Two cords leave the robot's rear through a recess in the cover, whose floor is open so that finished cord ends can pass. Please close that floor and grip both cords.

Datum: the cords' axis height, z = 0; y = 0 at the cover's saddle rib, y forward. The power cord (5 mm) lies at x = 5, the rope (4.6 mm) at x = -5. The rib, 1.6 mm wide, has grooves of 4.2 and 4.6 mm over them. Beside it, two bosses with 1.8 mm pilot holes end at z = 0, x = ±12.5.

The floor opening is 19 mm wide, from y = -11.4 to -3, and 6.4 mm deep. The recess is an oval of 22 x 9.4 mm with its back wall at y = -5.5. There the cover has the upper halves of two collars, 7.2 mm outside, 5.2 mm bore, 2 mm long; complete them.

The lead's weight pulls with about 2 N; the rope is anchored elsewhere. Stay above z = -8 and behind y = 5. Yearly need: 50,000.

One piece can do both jobs: a bar across the cords, with a nose that fills the opening. I mould it in PA6, which is tough enough for a small bar pulled up by two screws.

The bar is 30.4 mm long and 4.2 mm deep, with 2.4 mm clearance holes under the bosses. Its beds sit 0.4 mm high and are 0.1 mm larger in radius than the cords, so they press 0.3 mm into each. On the power cord the cover's rib bites another 0.4 mm from above. That should hold 2 N easily; a pull test will confirm it.

The nose is 18.7 mm wide, 0.15 mm clear on each side, and carries the lower collar halves. Its floor is 1.6 to 1.7 mm thick under the recess. The seam lies inside the recess, where it is hard to see. The beds open upward with the mould, and a slide from the rear forms the recess.

The part in build123d (millimetres):

```python
"""Cord clamp. A bar that pinches both cords; its nose is the floor of the recess, with the lower halves of the collars.

Drawn where it sits in the robot: the brief's datum is the point (0, CLAMP_Y, CORD_Z) = (0, -83.8, 47.8), with the same axes."""

from math import radians, tan
from build123d import *

DRAFT = 1.0
FINE_DRAFT = 0.5
WALL = 2.0
SMALL_CLEAR = 2.4
SMALL_BOSS = 5.0
BODY = 195.0
CORD_Z, CORD_X = 47.8, 5.0
RECESS_W, RECESS_H, RECESS_Y = 22.0, 9.4, -89.3
COLLAR_D, COLLAR_H, CORD_HOLE = 7.2, 2.0, 5.2
HATCH_X, HATCH_Y, HATCH_Z, HATCH_GAP = 9.5, -95.2, 41.5, 0.15  # the recess is open below the cords, for the tether's eye and the tail's plug; the cord clamp shuts it, with a seam inside the recess
CLAMP_Y, CLAMP_X, CLAMP_H, CLAMP_BITE = -83.8, 12.5, 4.2, 0.4
ROPE_D = 4.6
CORD_D = 5.0


def rectangle(width, length, radius=0.0, at=(0, 0)):
    with BuildSketch() as outline:
        with Locations(at):
            RectangleRounded(width, length, radius) if radius else Rectangle(width, length)
    return outline.sketch


def between(x0, x1, y0, y1, radius=0.0):
    return rectangle(abs(x1 - x0), abs(y1 - y0), radius, ((x0 + x1) / 2, (y0 + y1) / 2))


def circles(diameter, places=((0, 0),)):
    with BuildSketch() as outline:
        with Locations(*places):
            Circle(diameter / 2)
    return outline.sketch


def oval(width, height):
    with BuildSketch() as outline:
        SlotOverall(width, height)
    return outline.sketch


def drafted(sketch, z0, z1, draft=DRAFT):
    """The sketch at z0, extruded to z1 and narrowing on the way."""
    faces, rise = [face if face.normal_at().Z > 0 else -face for face in sketch.faces()], (0, 0, abs(z1 - z0))
    prisms = Part([Solid.extrude_taper(face, rise, draft) if draft else Solid.extrude(face, rise) for face in faces])
    return Pos(0, 0, z0) * (prisms if z1 > z0 else prisms.mirror(Plane.XY))


def pad(sketch, z0, z1, draft=DRAFT):
    add(drafted(sketch, z0, z1, draft))


def pocket(sketch, z0, z1, draft=DRAFT):
    add(drafted(sketch, z0, z1, draft), mode=Mode.SUBTRACT)


def bore(diameter, z0, z1, places=((0, 0),), draft=0.0, lead=0.0):
    """Holes that open at z0, with a lead-in there."""
    way, r = (1 if z1 > z0 else -1), diameter / 2
    mouth = [(r + lead, z0), (r, z0 + way * lead)] if lead else [(r, z0)]
    hole = turned([(0, z0), *mouth, (r - abs(z1 - z0) * tan(radians(draft)), z1), (0, z1)])
    with Locations(*places):
        add(hole, mode=Mode.SUBTRACT)


def turned(profile):
    """A solid of revolution about z from (radius, z) corners."""
    with BuildPart() as solid:
        with BuildSketch(Plane.XZ):
            Polygon(*profile, align=None)
        revolve(axis=Axis.Z)
    return solid.part


CORD_PLANE = Plane((0, RECESS_Y, CORD_Z), x_dir=(1, 0, 0), z_dir=(0, -1, 0))


def cord_recess():
    """The room of the oval recess, round its two collars, with the cords' holes."""
    cords = [(CORD_X, 0), (-CORD_X, 0)]
    with BuildPart() as room:
        pad(oval(RECESS_W + 0.1, RECESS_H + 0.1), BODY / 2 + RECESS_Y, 0)
        pocket(circles(COLLAR_D, cords), 0, COLLAR_H, 3)
        pad(circles(CORD_HOLE, cords), COLLAR_H, -WALL - 0.3, FINE_DRAFT)
    return CORD_PLANE * room.part


nose = lambda front: between(HATCH_GAP - HATCH_X, HATCH_X - HATCH_GAP, HATCH_Y + HATCH_GAP, front)
with BuildPart() as clamp:
    pad(Pos(0, CLAMP_Y) * oval(2 * CLAMP_X + SMALL_BOSS + 0.4, SMALL_BOSS + 0.2) + nose(CLAMP_Y), CORD_Z, CORD_Z - CLAMP_H)
    pad(nose(RECESS_Y + WALL), CORD_Z, HATCH_Z)
    add(cord_recess(), mode=Mode.SUBTRACT)
    with BuildSketch(Plane.XZ.offset(-CLAMP_Y)):
        for x, d in ((-CORD_X, ROPE_D), (CORD_X, CORD_D)):
            with Locations((x, CORD_Z + CLAMP_BITE)):
                Circle(d / 2 + 0.1)
    extrude(amount=CLAMP_Y - RECESS_Y - WALL, both=True, mode=Mode.SUBTRACT)
    bore(SMALL_CLEAR, CORD_Z, CORD_Z - CLAMP_H, [(CLAMP_X, CLAMP_Y), (-CLAMP_X, CLAMP_Y)])

result = clamp.part
```
